Datum: the waist axis where it meets the bed; y to the rear, z up; mm.

- Job: stand of a dual-arm robot; it carries the waist drive and lets cables in.
- Bed: M12 threads at x ±120, y -75 and 165; 8 mm pins at (-130, 110) and (130, -15).
- Waist drive: 142 mm flange seating at z 682, twelve M5 screws on 132, one 5 mm dowel; its 112 mm body hangs 53 below.
- The torso turns from z 730.5 up; its seal lip runs on the pedestal at about 152 diameter. A straight, round 6 mm key lines both up; the torso's keyway for it is 2.5 deep, with its middle 102.5 ahead of the axis.
- Connector panel, 156 x 214, centred at y 155, z 170, leaning 11.5 degrees, on eight M4 screws at (±47, ±99) and (±70, ±33) from its middle; behind it 126 x 184 must be open, but for a lug with the pedestal's own M4 earth screw. A 21 mm cable trunk and the drive's leads need holds within reach.
- Loads: 240 N m tilting, 333 N m about the axis.
- Indoors; 300 a year.

Stiffness and an awkward inside decide this part: a round drive seat on top, a leaning window behind, a square foot below. A cored sand casting in grey iron gives all three in one piece, and weight does no harm here.

The column is 171 mm across with 12 mm walls. As a plain tube to the floor it would lean 240 N m × 0.73 m / EI, less than 0.1 mrad. Below z 640 it flares to about 255 mm wide and out to the rear, where it meets the panel's seat.

The foot is 280 mm square and 22 thick. It stands on four corner pads, 6 mm proud, so that only these are milled and the anchors pull straight through them. The drive's seat, its threads and the top face are machined from above. A cast bar with two fingers crosses the inside at z 275, and the cables are tied to it through the window. A lug in front carries the 6 mm keyway. It reaches 102 ahead of the axis, and the keyway's middle lies at 102.5, in line with the torso's, so this keyway is 2.5 deep too. A lug that ended at 99 would miss the key: seated in the torso's keyway, its back lies 99.5 ahead of the axis, and it would pass 0.5 mm in front of the lug.

The model, in build123d:

```python
"""Pedestal."""

import math
from functools import cache
from types import SimpleNamespace as Sizes
from typing import NamedTuple
from build123d import *

WAIST_Z = 730
JOINT_GAP = 1  # between the faces of two links
PITCH = {2: 0.4, 2.5: 0.45, 3: 0.5, 4: 0.7, 5: 0.8, 6: 1, 8: 1.25, 12: 1.75}
CLEAR = {2: 2.4, 2.5: 2.9, 3: 3.4, 4: 4.5, 5: 5.5, 6: 6.6, 12: 14}
LEAD_IN = 0.5
DOWEL = {3: 8, 4: 10, 5: 12, 6: 12}
ACTUATORS = {
    32: Sizes(od=142, wall=6, ring=33, height=48, pcd=132, m=5, screw=40, n=12, out_d=114, out_pcd=100, out_m=6, spline=82, wave=12,
              body=112, stator=100, stack=15, coil=6, stator_bore=75, yoke=62, shaft=40, shaft_end=38, bore=35, tight=0.05,
              bearing=(52, 7), seal=(47, 4), out_seal=48, spring=(5, 0.5, 105),
              brake=15, tie_m=3, tie=30, socket=(15.8, 8.5, 7), plug="JST VH 4", watts=750, amps=4, torque=2.4, grams=(505, 177, 1270, 1320, 350, 720)),
    25: Sizes(od=110, wall=5, ring=27, height=39, pcd=102, m=4, screw=35, n=8, out_d=88, out_pcd=77, out_m=5, spline=64, wave=9,
              body=94, stator=85, stack=13, coil=5.5, stator_bore=63, yoke=51, shaft=30, shaft_end=29, bore=26, tight=0.04,
              bearing=(42, 7), seal=(37, 4), out_seal=38, spring=(4, 0.5, 88),
              brake=12, tie_m=2.5, tie=25, socket=(6, 6.5, 6), plug="Nano-Fit 4", watts=400, amps=2.4, torque=1.4, grams=(332, 120, 570, 560, 150, 410)),
    20: Sizes(od=90, wall=4, ring=24, height=33, pcd=84, m=3, screw=30, n=8, out_d=72, out_pcd=62, out_m=4, spline=52, wave=8,
              body=78, stator=70, stack=10, coil=5, stator_bore=51, yoke=40, shaft=25, shaft_end=24, bore=22, tight=0.035,
              bearing=(37, 7), seal=(32, 4), out_seal=32, spring=(4, 0.4, 68),
              brake=11, tie_m=2, tie=25, socket=(10, 5.3, 4.5), plug="JST PA 4", watts=200, amps=1.4, torque=0.75, grams=(192, 72, 360, 350, 100, 255)),
    17: Sizes(od=70, wall=4, ring=14, height=23, pcd=64, m=3, screw=20, n=6, out_d=56, out_pcd=49, out_m=3, spline=42, wave=5,
              body=58, stator=50, stack=10, coil=4, stator_bore=35, yoke=26, shaft=20, shaft_end=19, bore=17, tight=0.03,
              bearing=(32, 7), seal=(26, 3), out_seal=27, spring=(3, 0.4, 35),
              brake=10, tie_m=2, tie=25, socket=(10, 5.3, 4.5), plug="JST PA 4", watts=100, amps=0.8, torque=0.32, grams=(98, 41, 125, 135, 45, 120)),
}
CLOCK = {"waist": 90, "S": 0, "L": 0, "E": 90, "U": -45, "R": 120, "B": 0, "T": 120}  # how far each actuator is turned on its seat
PILOT = 2  # the reducer's output sits so deep in what it drives, and the frame's spigot in the reducer's outer ring
DIAPHRAGM, DIAPHRAGM_CLEAR = 0.5, 0.6  # the flexspline's brim, and its room to flex above the frame
SPRING_HIGH = 1
RETAINING_RING = Sizes(t=0.8, wide=2.2, groove=0.9, deep=0.6, land=1.1, gap=5)  # behind the rear bearing
REAR_COVER = 9
BRAKE_SOCKET = (5.8, 4.5, 4.5)
SOCKET_WALL = 0.8
DISC_OUT = 6
DISC_CLEAR = 0.5
for _size, _a in ACTUATORS.items():
    _a.size = _size
    _a.stack_top = -1 - _a.coil
    _a.frame_end = _a.stack_top - _a.stack - _a.coil - 1
    _a.brake_end = _a.frame_end - _a.brake
    _a.end = _a.brake_end - REAR_COVER
    _a.tie_r = (_a.body + _a.stator) / 4 - 0.1
    _a.hub = _a.height - _a.wave - 1.5  # the front of the frame's hub, and the shaft's shoulder for the wave plug
    _a.hub_end = _a.stack_top + 0.5
    _a.front_bearing, _a.rear_bearing = _a.hub - _a.bearing[1], _a.hub_end + RETAINING_RING.land + RETAINING_RING.groove
    _a.pilot, _a.brim = _a.out_d + 1, _a.wall + PILOT + DIAPHRAGM_CLEAR
    _a.output_back = _a.brim + DIAPHRAGM + 0.5
    _a.rib = _a.front_bearing - SPRING_HIGH
    _a.oil_seal = _a.rib - _a.seal[1]
    _a.tapped = _a.screw - _a.ring + 2 * PITCH[_a.m]
    _a.board_r = _a.shaft / 2 + 2.5  # inner edge of the encoder board
    _a.disc_r = _a.board_r + DISC_OUT
    _a.socket_r, _a.brake_socket_r = (max(_a.stator / 2 - 2 - plug[1] / 2, _a.disc_r + DISC_CLEAR + SOCKET_WALL + plug[1] / 2) for plug in (_a.socket, BRAKE_SOCKET))
    _a.tube, _a.guide = _a.bore - 0.8, _a.bore - 0.5  # the cable tube, and the bore in what the output drives that guides its nose
EARTH_M = 4
EARTH_SCREW = 8
SPOT_FACE = 1
BAR_D, FINGER_D, FINGER = 10, 8, 15  # cast bars, with a finger for each harness's tie
FOOT, FOOT_T, FOOT_BEHIND, FOOT_PITCH, FOOT_CORNER = 280, 22, 45, 240, 20
FOOT_PAD, FOOT_RELIEF, FOOT_OPENING = 58, 6, 74
FOOT_PINS, FOOT_HOLES = [(-130, 65), (130, -60)], [(129, 66)]
COLUMN_R, COLUMN_WALL, FLARE_TOP = 85.5, 12, 640
FLARE_CURVE = [(1, 1), (0.7, 0.59), (0.4, 0.25), (0.15, 0.05), (0, 0)]  # how far down, how far out
FLARE = [(0, -86, -90), (66, -77, -66), (126, -6, -8), (100, 152, 36), (80, 169, 66), (0, 181, 90)]  # x, y at the foot, and the angle that it rises to
HOME_LUG, HOME_KEY = (36, 36, 102), 6  # wide, high, reach from the waist axis; the width of its keyway
HOME_KEY_AHEAD = 102.5  # from the waist axis to the keyway's middle, in line with the torso's
PEDESTAL_BAR, PEDESTAL_FINGERS = (50, 275), (0, 28)  # y, z: within reach of the panel's window
PANEL_W = 156
PANEL_H = 214
PANEL_CORNER = 24
PANEL_LEAN = 11.5
PANEL_AT = (155, 170)
PANEL_RIM = 15
PEDESTAL_EARTH, PEDESTAL_EARTH_Z = (55, -31), -12  # on a lug behind the panel
PANEL_SCREWS = [(s * x, y) for s in (-1, 1) for x, y in ((47, 99), (70, 33), (70, -33), (47, -99))]
UP = (Align.CENTER, Align.CENTER, Align.MIN)


class Cut(NamedTuple):
    """A machined feature, cut from its plane against the plane's z. Kinds: face, seat (a fit, with a lead-in), bore, drill, sink, notch (a sink that opens outward), slot (from one spot to the other), groove (round an island), ream, tap."""

    what: str
    kind: str
    plane: Plane
    d: float = 0
    depth: float = 0
    spots: tuple = ((0, 0),)
    island: float = 0


def top(z):
    return Plane.XY.offset(z)


def under(z):
    return Plane((0, 0, z), x_dir=(1, 0, 0), z_dir=(0, 0, -1))


def polar(r, angles):
    return [(r * math.cos(math.radians(a)), r * math.sin(math.radians(a))) for a in angles]


def bolt_circle(pcd, n, between=False):
    return polar(pcd / 2, [360 / n * (k + 0.5 * between) for k in range(n)])


def seat_pin(part, clock=0):
    """Where the dowel under an actuator or a mounting ring stands."""
    return polar(part.pcd / 2, [90 / part.n + clock])


def pressed_depth(d):
    return DOWEL[d] / 2 + 1


def dowel_seat(plane, d, spots):
    return Cut("dowel seat", "ream", plane, d, pressed_depth(d), spots)


def drilled_depth(cut):
    """A tapped hole is drilled three pitches deeper than its thread."""
    return cut.depth + 3 * PITCH[cut.d]


def machine(cuts):
    """Takes the machined features out of the part that is being built."""
    for cut in cuts:
        if cut.kind == "face":
            continue
        r = cut.d / 2
        if cut.kind == "notch":
            extrude([cut.plane * belt([(x, y, r), (1.2 * x, 1.2 * y, r)]) for x, y in cut.spots], cut.depth, dir=-cut.plane.z_dir, mode=Mode.SUBTRACT)
            continue
        if cut.kind == "slot":
            extrude(cut.plane * belt([(x, y, r) for x, y in cut.spots]), cut.depth, dir=-cut.plane.z_dir, mode=Mode.SUBTRACT)
            continue
        if cut.kind == "tap":
            core = r - PITCH[cut.d] / 2
            tool = [(r, 0), (r, -cut.depth), (core, -cut.depth), (core, -drilled_depth(cut)), (0, -drilled_depth(cut) - 0.36 * core)]
        elif cut.kind == "seat":
            tool = [(r + LEAD_IN, 0), (r, -LEAD_IN), (r, -cut.depth), (0, -cut.depth)]
        else:
            tool = [(r, 0), (r, -cut.depth), (0, -cut.depth)]
        hole = ring(cut.island, cut.d, -cut.depth, 0) if cut.island else turned([(0, 0), *tool])
        with Locations([cut.plane.location * Pos(*spot) for spot in cut.spots]):
            add(hole, mode=Mode.SUBTRACT)


def outline_of(points):
    """A face from corners (u, v) or (u, v, radius)."""
    face = Face(Wire.make_polygon([p[:2] for p in points]))
    for p in points:
        if len(p) > 2:
            face = face.fillet_2d(p[2], [face.vertices().sort_by_distance((*p[:2], 0))[0]])
    return face


def turned(profile):
    """A solid of revolution about z from (radius, z) corners."""
    return Solid.revolve(Plane.XZ * outline_of(profile), 360, Axis.Z)


def ring(bore, od, z0, z1):
    return turned([(bore / 2, z0), (od / 2, z0), (od / 2, z1), (bore / 2, z1)])


def belt(circles, grow=0, z=0):
    """The face inside a belt laid anticlockwise round circles (x, y, radius; hollow if negative)."""
    circles = [(Vector(x, y, z), r + grow) for x, y, r in circles]
    normals = []
    for (a, ra), (b, rb) in zip(circles, circles[1:] + circles[:1]):
        lean = round((ra - rb) / (b - a).length, 12)
        normals.append(math.atan2((b - a).Y, (b - a).X) - math.acos(lean))
    edges = []
    for k, (centre, r) in enumerate(circles):
        start, stop = normals[k - 1], normals[k]
        sweep = (stop - start) % math.tau if r > 0 else -((start - stop) % math.tau)
        ways = [Vector(math.cos(t), math.sin(t)) for t in (start, start + sweep / 2, stop)]
        edges.append(Edge.make_three_point_arc(*(centre + way * r for way in ways)))
        onward, r_onward = circles[(k + 1) % len(circles)]
        leave, arrive = centre + ways[2] * r, onward + ways[2] * r_onward
        if (arrive - leave).length > 1e-4:
            edges.append(Edge.make_line(leave, arrive))
    return Face(Wire(edges))


def ruled(*faces):
    return Solid.make_loft([face.outer_wire() for face in faces], ruled=True)


def earth_cuts(plane, spots):
    return [Cut("earth seats", "sink", plane.offset(SPOT_FACE), 13, SPOT_FACE, spots), Cut("earth screws", "tap", plane, EARTH_M, EARTH_SCREW + 1, spots)]


def earth_lug(spot, root, z):
    """It stands out from the wall at root."""
    return Solid.extrude(belt([(*spot, 6), (*root, 6)], 0, z + SPOT_FACE), (0, 0, -15))


def tie_bar(length, fingers):
    """It lies along x, and its fingers point up."""
    bar = Solid.make_cylinder(BAR_D / 2, length, Plane.YZ.offset(-length / 2))
    return bar + [Solid.make_cone(FINGER_D / 2, FINGER_D / 2 - 0.5, FINGER + 8, Plane((x, 0, 0))) for x in fingers]


PANEL = Plane((0, *PANEL_AT), x_dir=(-1, 0, 0), z_dir=(0, math.cos(math.radians(PANEL_LEAN)), math.sin(math.radians(PANEL_LEAN))))
PEDESTAL_TOP, WAIST_SEAT = WAIST_Z - JOINT_GAP / 2, WAIST_Z - ACTUATORS[32].height
ANCHORS = [(x * FOOT_PITCH / 2, FOOT_BEHIND + y * FOOT_PITCH / 2) for x in (-1, 1) for y in (-1, 1)]


def rounded(wide, high, r):
    return [(x * (wide / 2 - r), y * (high / 2 - r), r) for x, y in ((1, 1), (-1, 1), (-1, -1), (1, -1))]


WINDOW = rounded(PANEL_W - 2 * PANEL_RIM, PANEL_H - 2 * PANEL_RIM, 8)


def flare(inset, floor):
    """The column's lower part, which widens from a circle to the foot, sideways and backward."""
    low, way = [], Vector(1, 0)
    for a, b in zip(FLARE, FLARE[1:]):
        arc = Edge.make_tangent_arc((*a[:2], floor), way, (*b[:2], floor))
        way = arc % 1
        low.append([arc @ t + Vector(-(arc % t).Y, (arc % t).X) * inset for t in (0, 0.5, 1)])
    low[-1][2].X = 0
    high = [[Vector(x, y, floor) for x, y in polar(COLUMN_R - inset, (a[2], (a[2] + b[2]) / 2, b[2]))] for a, b in zip(FLARE, FLARE[1:])]
    halves = [[[q + (p - q) * out + Vector(0, 0, (FLARE_TOP - floor) * (1 - down)) for p, q in zip(*arcs)] for arcs in zip(low, high)] for down, out in FLARE_CURVE]
    whole = [half + [[Vector(-p.X, p.Y, p.Z) for p in arc[::-1]] for arc in half[::-1]] for half in halves]
    return Solid.make_loft([Wire([Edge.make_three_point_arc(*arc) for arc in arcs]) for arcs in whole], ruled=True)


@cache
def pedestal_skin():
    with BuildPart() as skin:
        with BuildSketch(), Locations((0, FOOT_BEHIND)):
            RectangleRounded(FOOT, FOOT, FOOT_CORNER)
        extrude(amount=FOOT_T)
        fillet(skin.edges().group_by(Axis.Z)[-1], 2)
        with BuildSketch(), Locations((0, FOOT_BEHIND)):  # it stands on four corner pads
            Rectangle(FOOT + 2, FOOT - 2 * FOOT_PAD)
            Rectangle(FOOT - 2 * FOOT_PAD, FOOT + 2)
        extrude(amount=FOOT_RELIEF, mode=Mode.SUBTRACT)
        add(flare(0, FOOT_T))
        fillet(skin.faces().filter_by(Plane.XY).filter_by_position(Axis.Z, FOOT_T - 0.1, FOOT_T + 0.1)[0].inner_wires()[0].edges(), 2)
        with Locations(Location((0, 0, FLARE_TOP), (0, 0, 90))):
            Cylinder(COLUMN_R, PEDESTAL_TOP - FLARE_TOP, align=UP)
        wide, high, reach = HOME_LUG
        lug = [(wide / 2 - 3, -5, 3), (3 - wide / 2, -5, 3), (0, wide / 2 - high, wide / 2 - 1)]
        add(Plane((0, 0, PEDESTAL_TOP - 3), x_dir=(1, 0, 0), z_dir=(0, -1, 0)).location * ruled(belt(lug, 2, COLUMN_R - 6), belt(lug, 0, reach)))
        seat = rounded(PANEL_W + 2, PANEL_H + 2, PANEL_CORNER + 1)
        add(PANEL.location * ruled(belt(seat, 3, -50), belt(seat)))
    return skin.part


def pedestal_room():
    a, inner = ACTUATORS[32], COLUMN_R - COLUMN_WALL
    with BuildPart() as room:
        add(flare(COLUMN_WALL, FOOT_T - 2))
        add(Rot(0, 0, 90) * turned([(0, FLARE_TOP), (inner, FLARE_TOP), (inner, WAIST_SEAT - 34), (a.body / 2 - 2.5, WAIST_SEAT - 14), (a.body / 2 - 2.5, WAIST_SEAT + 2.5),
                                    (a.od / 2 - 1.5, WAIST_SEAT + 2.5), (a.od / 2 - 1.5, WAIST_Z + 50), (0, WAIST_Z + 53)]))
        add(turned([(0, -52), (FOOT_OPENING / 2, -50), (FOOT_OPENING / 2, FOOT_T), (0, FOOT_T)]))
        add(PANEL.location * ruled(belt(WINDOW, 0, -60), belt(WINDOW, 0, 30)))
        add(Pos(0, *PEDESTAL_BAR) * tie_bar(FOOT, PEDESTAL_FINGERS), mode=Mode.SUBTRACT)
        add(PANEL.location * earth_lug(PEDESTAL_EARTH, (PANEL_W / 2, PEDESTAL_EARTH[1]), PEDESTAL_EARTH_Z), mode=Mode.SUBTRACT)
    return room.part


def pedestal_cuts():
    a = ACTUATORS[32]
    return [
        Cut("foot pads", "face", under(0)),
        Cut("anchor holes", "drill", under(0), CLEAR[12], FOOT_T + 1, [(x, -y) for x, y in ANCHORS]),
        Cut("locating holes", "ream", under(FOOT_RELIEF), 8, FOOT_T - FOOT_RELIEF, [(x, -FOOT_BEHIND - y) for x, y in FOOT_PINS]),
        Cut("shipping holes", "drill", under(FOOT_RELIEF), 12, FOOT_T - FOOT_RELIEF, [(x, -FOOT_BEHIND - y) for x, y in FOOT_HOLES]),
        Cut("waist face", "face", top(PEDESTAL_TOP)),
        Cut("reducer well", "bore", top(PEDESTAL_TOP), a.od + 2, PEDESTAL_TOP - WAIST_SEAT),
        Cut("actuator seat", "seat", top(WAIST_SEAT), a.body, 18),
        Cut("actuator screws", "tap", top(WAIST_SEAT), a.m, a.tapped, bolt_circle(a.pcd, a.n)),
        dowel_seat(top(WAIST_SEAT), a.m, seat_pin(a, CLOCK["waist"])),
        Cut("home keyway", "notch", top(PEDESTAL_TOP - 2), HOME_KEY, 28, [(0, -HOME_KEY_AHEAD)]),
        Cut("panel seat", "face", PANEL),
        Cut("panel screws", "tap", PANEL, 4, 8, PANEL_SCREWS),
        *earth_cuts(PANEL.offset(PEDESTAL_EARTH_Z), [PEDESTAL_EARTH]),
    ]


with BuildPart() as pedestal:
    add(pedestal_skin())
    add(pedestal_room(), mode=Mode.SUBTRACT)
    machine(pedestal_cuts())

result = pedestal.part
```
